We need the plate that joins a drone's quick-change payload coupling to its vibration dampers. It hangs level from four posts and holds the coupling under its middle.

With the coupling's axis as datum:
- Posts: at x = ±56, y = ±56, each 6 mm thick with an M3 thread in its lower end, resting on the plate's top.
- Coupling: 34 mm across where it meets the underside, with two M3 threads at x = ±12.5, y = 0.
- An electrical contact block, 16 mm in diameter, sits in the coupling just below the plate. Its 10 mm stem and cable go up through the plate, but the block must not.
- A spring latch lies on top, held by two M2 screws at x = -29.5, y = 26 and 32.

The payload is 2.7 kg, at up to 3 g. Sag must stay under 1 mm. It flies, so grams count. 4,000 a year, outdoors.

Four posts at the corners of a square and one load in the middle suggest a cross, so I leave out the rest of the square. Two bars 14 mm wide run along the diagonals through a 44 mm disc that backs the coupling.

At 3 g each post takes 2.7 x 9.81 x 3 / 4 = 20 N, 57 mm beyond the disc's edge. In 3 mm sheet that is 1,140 N mm / 21 mm³ = 54 MPa and 0.6 mm of sag. A 2 mm sheet would be strong enough but would sag 1.9 mm, over the limit.

The sheet is 6061-T6, cut by laser. The middle hole is 15 mm, which passes the 10 mm stem and stops the 16 mm block. Posts and coupling get 3.4 mm clearance holes. The latch's two screws fall within one arm, about 2 mm off its centre line, so the latch needs no ear of its own; its M2 threads are tapped in a jig.

CAD program (CadQuery, mm):

```python
"""Floating frame."""

import math
import cadquery as cq

SIDES = (1, -1)


def pairs(*points):
    """Each point and its twin across the centre line."""
    return [(side * p[0], *p[1:]) for p in points for side in SIDES]


CLEAR = 3.4
DAMPER_X = 56
DAMPER_SPAN = 112
DAMPERS = pairs((DAMPER_X, -DAMPER_SPAN / 2), (DAMPER_X, DAMPER_SPAN / 2))  # from the coupling's axis
RAIL_T = 3
POGO_D = 16
LATCH_X = -29.5
LATCH_SCREWS = [(LATCH_X, 26), (LATCH_X, 32)]
COUPLING_SCREWS = pairs((12.5, 0))

CENTRE = [(0, 0)]


def floating_frame_blank():
    frame = cq.Workplane("XY").circle(44 / 2).extrude(RAIL_T)
    for x, y in DAMPERS[:2]:
        arm = (
            cq.Workplane("XY")
            .slot2D(2 * math.hypot(x, y) + 14, 14, math.degrees(math.atan2(y, x)))
            .extrude(RAIL_T)
        )
        frame = frame.union(arm)
    return (
        frame.faces(">Z")
        .workplane(origin=(0, 0, 0))
        .pushPoints(DAMPERS + COUPLING_SCREWS)
        .hole(CLEAR)
        .pushPoints(CENTRE)
        .hole(POGO_D - 1)
    )


frame = (
    floating_frame_blank()
    .faces(">Z")
    .workplane(origin=(0, 0, 0))
    .pushPoints(LATCH_SCREWS)
    .hole(2)
)

result = frame
```
